- Needed: a seat under a scrubber's chassis for the two bearings of its squeegee pivot.
- Datum: underside of the 6 mm steel chassis plate, measured downward. The plate has a 35 mm hole on the pivot axis, and its top must stay flat.
- Bearings: 20 × 42 × 12 mm, at 0 to 12 and 24 to 36 mm. The upper one touches the plate.
- The swinging yoke's top face is at 43 mm; a 20 mm shaft passes down to it.
- Chassis rails stand 72 mm either side of the axis.
- Load: 180 N down and 40 N m of tilt, carried through the bearings.
- Dirty spray from below.
- Quantity: 400 a year.

Both bearings should share one bore, so that they line up without adjustment. I turn the housing from 6061 aluminium with a 41.98 mm bore, a light press on the 42 mm rings. A 4 mm lip with a 35 mm opening closes the bottom and carries the weight through the lower bearing. The housing ends at 40 mm, 3 mm above the yoke.

Countersunk M5 screws come down through the chassis, which keeps its top flat. Four of them stand on a 53 mm circle, tapped 11 mm deep. The outside is 64 mm, which leaves 3 mm of wall on each side of every thread and stays far from the rails.

Under 40 N m and the 180 N, which pulls 32 mm from the edge, the housing tips about its edge, and the two far screws, 50.7 mm away, take about 450 N each. That is little for M5. The plate itself covers the upper bearing's outer ring, so no circlip is needed.

The housing alone does not keep out the spray: it has no seal, and its 35 mm opening leaves 7.5 mm all round the shaft, right under the lower bearing. I therefore fit both bearings in the sealed kind, 6004-2RS, whose rubber seals rub on the inner ring and keep the spray from the balls. It has the same 20 × 42 × 12 mm.

The model, in CadQuery:

```python
"""Swing housing."""

import cadquery as cq

COARSE = {5: 0.8}  # pitches of the metric threads


def tap_drill(d):
    return round(d - COARSE[d], 1)


SWING_HOUSING_PROFILE = [(20.99, 0), (32, 0), (32, 40), (17.5, 40), (17.5, 36), (20.99, 36)]  # bore for two 6004-2RS bearings, whose own seals keep out the spray

# square outside corners chamfered, the bearing shoulder's inside corner left sharp
part = (
    cq.Workplane("XZ")
    .polyline(SWING_HOUSING_PROFILE)
    .close()
    .revolve(360, (0, 0, 0), (0, 1, 0))
    .edges("%CIRCLE")
    .filter(lambda e: not 35 < e.Center().z < 37 or e.radius() < 18)
    .chamfer(0.5)
)

# blind tapped holes, each with its pilot and drill point
d, depth = 5, 11
r, end = tap_drill(d) / 2, depth + 2 * COARSE[d]
tapped = (
    cq.Workplane("XZ")
    .polyline([(0, 0), (d / 2, 0), (d / 2, depth), (r, depth), (r, end), (0, end + 0.6 * r)])
    .close()
    .revolve(360, (0, 0, 0), (0, 1, 0))
    .val()
)
holes = cq.Workplane("XY").polarArray(53 / 2, 45, 360, 4).eachpoint(lambda loc: tapped.moved(loc))

result = part.cut(holes)
```
